In a robot vacuum, a soft bellows carries dusty air from a moving brush housing to the bin, and its far end needs a fixed support. The bellows has a groove 1.6 mm wide with an outline of 61 × 17 mm and 4.5 mm corners, to be buttoned into that support. Measured from the seat in the chassis, the port's centre is 11 mm up, and an air duct, fitted later, lies 32 mm up. Two upright slots, 23 mm high and open at the top, face each other. At their foot they are 1.8 mm wide, with 86.4 mm between their ends; draft widens them to 2.3 mm at the top. Suction pulls with up to 3 N. The support comes in from above together with the bellows, without screws, 50,000 times a year.

Open slots and a duct above already hold a plate in every direction, so the frame is just that: a flat plate with a hole, moulded in ABS in a two-plate mould.

It is 1.6 mm thick to fill the bellows' groove, and leaves 0.2 mm in the slots at their foot and 0.7 mm at their top. Its width of 86 mm leaves 0.2 mm at each end. It stands 31.9 mm high, so the duct keeps it down with 0.1 mm to spare and no fastener is needed.

The hole matches the groove's outline, 61 × 17 mm. Since the port lies low, only 2.5 mm of plate remain below it, against 12.4 mm above and 12.5 mm at each side. The 3 N of suction pass mainly through the wide sides into the slots. The outer corners are rounded to 1.5 mm, which helps the plate into its slots.

The part in build123d (millimetres):

```python
"""Port frame. It stands in two slots of the chassis, and the duct keeps it down.
It is drawn lying flat: y is the height above the floor, with the seat in the chassis at 23, and z points to the robot's front."""

from build123d import *

SPLIT_Z = 23.0  # the seat in the chassis
THROAT_W = 58.0
THROAT_Z = (27.0, 41.0)
PORT_X = 43.0
PORT_Y = (58.4, 60.0)
PORT_HOLE = 1.5
DUCT_Z = (55.0, 70.6)


def polygon(points, r=0):
    area = sum(a[0] * b[1] - a[1] * b[0] for a, b in zip(points, [*points[1:], points[0]]))
    with BuildSketch() as s:
        Polygon(*(points if area > 0 else points[::-1]), align=None)
        if r:
            fillet(s.vertices(), r)
    return s.sketch


def rect(x0, x1, y0, y1, r=0):
    return polygon([(x0, y0), (x1, y0), (x1, y1), (x0, y1)], r)


def oblong(x, y, w, h, r=0):
    return rect(x - w / 2, x + w / 2, y - h / 2, y + h / 2, r)


def throat(more):
    return oblong(0, sum(THROAT_Z) / 2, THROAT_W + 2 * more, THROAT_Z[1] - THROAT_Z[0] + 2 * more, 3 + more)


with BuildPart() as frame:
    extrude(rect(-PORT_X, PORT_X, SPLIT_Z, DUCT_Z[0] - 0.1, 1.5) - throat(PORT_HOLE), PORT_Y[1] - PORT_Y[0])

result = frame.part
```
